Closing a small desk ornament from below, this cover carries its circuit board and stands on four stick-on feet, 4 mm across, 3.4 mm at the sole and 1 mm high, which lift the housing's rim 0.7 mm off the desk. With x = y = 0 on the ornament's axis and z = 0 at the rim, the housing's mouth is 28.84 mm wide and runs from y = -14.42 to 19.92, its walls leaning in 1 degree; it offers front pockets 3.4 mm wide and 0.5 deep at x = ±3, z = 0.7 to 1.8, side rebates 0.3 deep, 24 long about y = 0 and 1.3 high, bosses at (±12.4, 17.95, 4) for 1.6 mm screws with 3 x 1.3 mm heads, and a 13 mm gap in the rear wall under a USB-C socket (8.94 x 3.26 mm, centred at z = 3.27, mouth at y = 20.8). The board's underside, at z = 4.9, needs support at (±12.2, -12) and (±12.2, 12.5); 20 N comes down through the housing, the centre of mass is 21 mm up, it must stand at 25 degrees of tilt, and 20,000 are needed yearly.

The cover has to fill the mouth, hold the board up and pass 20 N to the feet. One ABS moulding does all three: a 1.2 mm plate with 0.1 mm of play to the walls.

Two front tabs hook 0.4 mm into the pockets, so only the rear needs screws. There the plate steps up to meet the bosses at z = 4, and recesses take the screw heads. Flanges fill the side rebates and stop 0.1 mm below their shoulders; they catch the housing when it is pressed.

Four posts, 2.8 mm across with 1 mm bores that keep the section thin, reach the board at z = 4.9. A tongue at the rear closes the gap below the USB socket and is cut out round it.

The foot pockets are 0.3 mm deep; the front pair lies near the corners, the rear pair ahead of the screws. The soles bear out to x = ±12.9, so the unit tips at about atan(12.9 / 21) = 32 degrees.

The part in FreeCAD (millimetres):

```python
"""Bottom cover."""

import math
import FreeCAD as App
import Part
from FreeCAD import Vector

CUBE = 25
LEDGE = 3  # of the housing, beside and before the glass cube that stands on it
BASE_W = CUBE + 2 * LEDGE
BASE_D = 36.5
BASE_H = 14
BASE_R = 2.5
DRAFT = 1  # the walls lean in toward the top
WALL = 1.2
ROOT_R = 0.3
LEAD_IN = 0.3
FRONT_Y = -BASE_W / 2
REAR_Y = FRONT_Y + BASE_D
SLOPE = math.tan(math.radians(DRAFT))
FLARE = SLOPE * BASE_H / 2  # the rim stands out so far beyond the sizes at half height
SCREW_D = 1.6
SCREW_X, SCREW_Y = 12.4, 17.95
SCREWS = [(-SCREW_X, SCREW_Y), (SCREW_X, SCREW_Y)]
CLEAR_D = 1.8
BOSS_D = 2 * SCREW_D
BOSS_Z = 4  # where the cover meets the bosses
HEAD_ROOM_D, HEAD_ROOM_R = 3.6, 0.25
COVER_T = 1.2
PLAY = 0.1
TAB_X, TAB_W, TAB_T = 3, 3, 0.9
TAB_Z = 0.7
TAB_REACH = 0.4  # into the front wall
TAB_ROOT = 1.2
REBATE, REBATE_L = 0.3, 24  # in both side walls: their shoulders pass a push on the housing to the cover
POST_X = 12.2
POST_YS = (-12, 12.5)
POSTS = [(side * POST_X, y) for y in POST_YS for side in (-1, 1)]
POST_D, POST_BORE = 2.8, 1
FOOT_D = 4
FOOT_SINK = 0.3
FOOT_X = 11.2
FOOT_YS = (-11.2, 11.7)
FEET = [(side * FOOT_X, y) for y in FOOT_YS for side in (-1, 1)]
BOARD_Z = 4.9
USB_H = 3.26
USB_MOUTH_Y = REAR_Y - 0.2
USB_Z = BOARD_Z - USB_H / 2
PORT_W, PORT_H = 9.4, 3.7
GAP_W = 13  # below the port the wall is open, for the cover's tongue
TONGUE_T = 1.1


def drafted(outline, height):
    """A solid on the floor that leans in; outline(lean, z) gives its wire at z, drawn in by lean."""
    return Part.makeLoft([outline(0, 0), outline(SLOPE * height, height)], True, True)


def plan(inset=0.0, z=0.0):
    """The base's outline at the rim, drawn in by inset."""
    radius = BASE_R + FLARE - inset
    x = BASE_W / 2 - BASE_R
    front, rear = FRONT_Y + BASE_R, REAR_Y - BASE_R
    centres = [(x, rear), (-x, rear), (-x, front), (x, front)]
    arcs = [
        Part.makeCircle(radius, Vector(cx, cy, z), Vector(0, 0, 1), 90 * i, 90 * i + 90)
        for i, (cx, cy) in enumerate(centres)
    ]
    edges = []
    for i, arc in enumerate(arcs):
        following = arcs[(i + 1) % 4]
        edges += [arc, Part.makeLine(arc.Vertexes[-1].Point, following.Vertexes[0].Point)]
    return Part.Wire(edges)


def rear_corner(radius, reach, height):
    """The right rear corner: rounded by radius about the screw, and running reach past it toward the walls."""

    def outline(lean, z):
        r, far = radius - lean, reach - lean
        arc = Part.makeCircle(r, Vector(SCREW_X, SCREW_Y, z), Vector(0, 0, 1), 180, 270)
        sides = Part.makePolygon([
            arc.Vertexes[-1].Point,
            Vector(SCREW_X + far, SCREW_Y - r, z),
            Vector(SCREW_X + far, SCREW_Y + far, z),
            Vector(SCREW_X - r, SCREW_Y + far, z),
            arc.Vertexes[0].Point,
        ])
        return Part.Wire([arc] + sides.Edges)

    return drafted(outline, height)


def both_sides(shape):
    """The shape and its mirror image on the left."""
    return [shape, shape.mirror(Vector(0, 0, 0), Vector(1, 0, 0))]


def rebate_plan(inset=0.0, lean=0.0, z=0.0):
    """The outline from one side wall's rebate to the other's, drawn in by inset."""
    x = BASE_W / 2 + FLARE - WALL + REBATE - inset - lean
    y = REBATE_L / 2 - 2 * inset - lean
    return Part.makePolygon([
        Vector(-x, -y, z), Vector(x, -y, z), Vector(x, y, z), Vector(-x, y, z), Vector(-x, -y, z)
    ])


def head_rooms():
    """The recesses for the screw heads, open to the cover's rear corners."""
    height = BOSS_Z - COVER_T
    room = rear_corner(HEAD_ROOM_D / 2, 2 * BOSS_D, height)
    top = [e for e in room.Edges if abs(e.CenterOfMass.z - height) < 1e-4]
    return both_sides(room.makeFillet(HEAD_ROOM_R, top))


# Plate, still oversize, with a raised seat for each screw
cover = Part.makeBox(2 * BASE_W, 2 * BASE_D, COVER_T, Vector(-BASE_W, -BASE_D, 0))
seats = both_sides(rear_corner(HEAD_ROOM_D / 2 + WALL, 2 * BOSS_D, BOSS_Z))

# Posts under the board
post_h = BOARD_Z - COVER_T
posts = [
    Part.makeCone(POST_D / 2, POST_D / 2 - SLOPE * post_h, post_h, Vector(x, y, COVER_T))
    for x, y in POSTS
]
cover = cover.multiFuse(seats + posts).removeSplitter()
roots = [
    e for e in cover.Edges
    if abs(e.CenterOfMass.z - COVER_T) < 1e-4 and e.Length < BASE_W
]
cover = cover.makeFillet(ROOT_R, roots)

# Trimmed to the inside of the shell's skirt
skirt = drafted(lambda lean, z: plan(WALL + PLAY + lean, z), BOARD_Z + PLAY)
cover = cover.common(skirt)

# Flanges that lie in the side walls' rebates
flanges = drafted(lambda lean, z: rebate_plan(PLAY, lean, z), COVER_T)
cover = cover.fuse(flanges).removeSplitter()

bores = [Part.makeCylinder(POST_BORE / 2, post_h, Vector(x, y, COVER_T)) for x, y in POSTS]
holes = [Part.makeCylinder(CLEAR_D / 2, COVER_T, Vector(x, y, BOSS_Z - COVER_T)) for x, y in SCREWS]
for tool in head_rooms() + bores + holes:
    cover = cover.cut(tool)

# Tongue that closes the wall below the USB socket
tongue_h = USB_Z - PLAY
low = GAP_W / 2 - PLAY
high = low - SLOPE * tongue_h
toward_front = Vector(0, -TONGUE_T, 0)
tongue = Part.Face(Part.makePolygon([
    Vector(-low, USB_MOUTH_Y, 0),
    Vector(low, USB_MOUTH_Y, 0),
    Vector(high, USB_MOUTH_Y, tongue_h),
    Vector(-high, USB_MOUTH_Y, tongue_h),
    Vector(-low, USB_MOUTH_Y, 0),
])).extrude(toward_front)
port_x = (PORT_W - PORT_H) / 2
bottom, top = USB_Z - PORT_H / 2, USB_Z + PORT_H / 2
a = Vector(-port_x, USB_MOUTH_Y, bottom)
b = Vector(port_x, USB_MOUTH_Y, bottom)
c = Vector(port_x, USB_MOUTH_Y, top)
d = Vector(-port_x, USB_MOUTH_Y, top)
port = Part.Face(Part.Wire([
    Part.LineSegment(a, b).toShape(),
    Part.Arc(b, Vector(PORT_W / 2, USB_MOUTH_Y, USB_Z), c).toShape(),
    Part.LineSegment(c, d).toShape(),
    Part.Arc(d, Vector(-PORT_W / 2, USB_MOUTH_Y, USB_Z), a).toShape(),
])).extrude(toward_front)
cover = cover.fuse(tongue.cut(port))

# Front tabs
tab_y = FRONT_Y - FLARE + WALL - TAB_REACH
tabs = [
    Part.makeBox(TAB_W, TAB_REACH + TAB_ROOT, TAB_T, Vector(side * TAB_X - TAB_W / 2, tab_y, TAB_Z))
    for side in (-1, 1)
]
cover = cover.multiFuse(tabs).removeSplitter()
tips = [
    e for e in cover.Edges
    if abs(e.CenterOfMass.y - tab_y) < 1e-4 and abs(e.CenterOfMass.z - TAB_Z - TAB_T) < 1e-4
]
cover = cover.makeChamfer(LEAD_IN, tips)

# Pockets for the feet
for x, y in FEET:
    cover = cover.cut(Part.makeCylinder(FOOT_D / 2 + PLAY, FOOT_SINK, Vector(x, y, 0)))

result = cover.removeSplitter()
Part.show(result)
```
